Design the cover of the switch box on a pneumatic valve, which also carries the valve's electrical connections. The box is 49 × 83 mm outside, with screw holes for M4 at ±19.5 and ±36.5 mm from its centre. On the long centreline, the cover holds a round socket at −10.5 mm, with an M20 body flattened 9 mm from its axis on one long side, and a nylon gland at +23.5 mm for a 5.5 mm cable, with an M12 × 1.5 thread 8 mm long. People will pull on both cables and screw the plug on and off; the air is dry and at most 50 °C, and 400 covers are needed a year.

The gland sets the thickness. In thin sheet it would need a locknut among the wires, so I tap its M12 × 1.5 thread straight into the cover. A 6 mm plate gives four full turns, and the gland still reaches 2 mm inside. The plate is also stiff enough for tugs on the cables.

Screwing the plug on tries to turn the socket. Its hole therefore has a matching flat, at 9.2 mm from the axis in a 20.4 mm circle, which leaves 0.2 mm of play all round. The corners of the flat have a 2.2 mm radius so that an end mill can cut them.

The socket and gland are 34 mm apart, so a spanner fits on either. The outline follows the box, with 3 mm corners and four 4.5 mm clearance holes.

I mill it from 6061 and anodise it, which resists handling and needs no paint.

The part in OpenSCAD (millimetres):

```openscad
// Cover.

$fn = 96;

CORNER_R = 2.2;
CYL_H = 49;
BOX_L = 83;
BOX_R = 3;
BOX_SCREW_IN = 5;
COVER_T = 6;
BOX_AT = 41.5;
BOX_SCREWS = [for (s = [1, -1], t = [1, -1]) [s * (CYL_H / 2 - BOX_SCREW_IN), t * (BOX_L / 2 - BOX_SCREW_IN)]];
CONNECTOR_AT = 31;
CONNECTOR_D = 20;
CONNECTOR_FLAT = 9;  // a flat keeps the socket from turning in the cover
PANEL_PLAY = 0.2;
CLEAR = 4.5;
GLAND_AT = 65;
GLAND_THREAD = [12, 1.5];
eps = 0.01;

module box_blank(height) {
    linear_extrude(height)
        difference() {
            offset(r = BOX_R)
                square([CYL_H - 2 * BOX_R, BOX_L - 2 * BOX_R], center = true);
            for (p = BOX_SCREWS)
                translate(p)
                    circle(d = CLEAR);
        }
}

module connector_hole() {
    r = CONNECTOR_D / 2 + PANEL_PLAY;
    offset(r = CORNER_R)
        offset(delta = -CORNER_R)
            difference() {
                circle(r);
                translate([CONNECTOR_FLAT + PANEL_PLAY, -r])
                    square(2 * r);
            }
}

difference() {
    box_blank(COVER_T);
    translate([0, CONNECTOR_AT - BOX_AT, -eps])
        linear_extrude(COVER_T + 2 * eps)
            connector_hole();
    translate([0, GLAND_AT - BOX_AT, -eps])  // tapped for the gland
        cylinder(h = COVER_T + 2 * eps, d = GLAND_THREAD[0]);
}
```
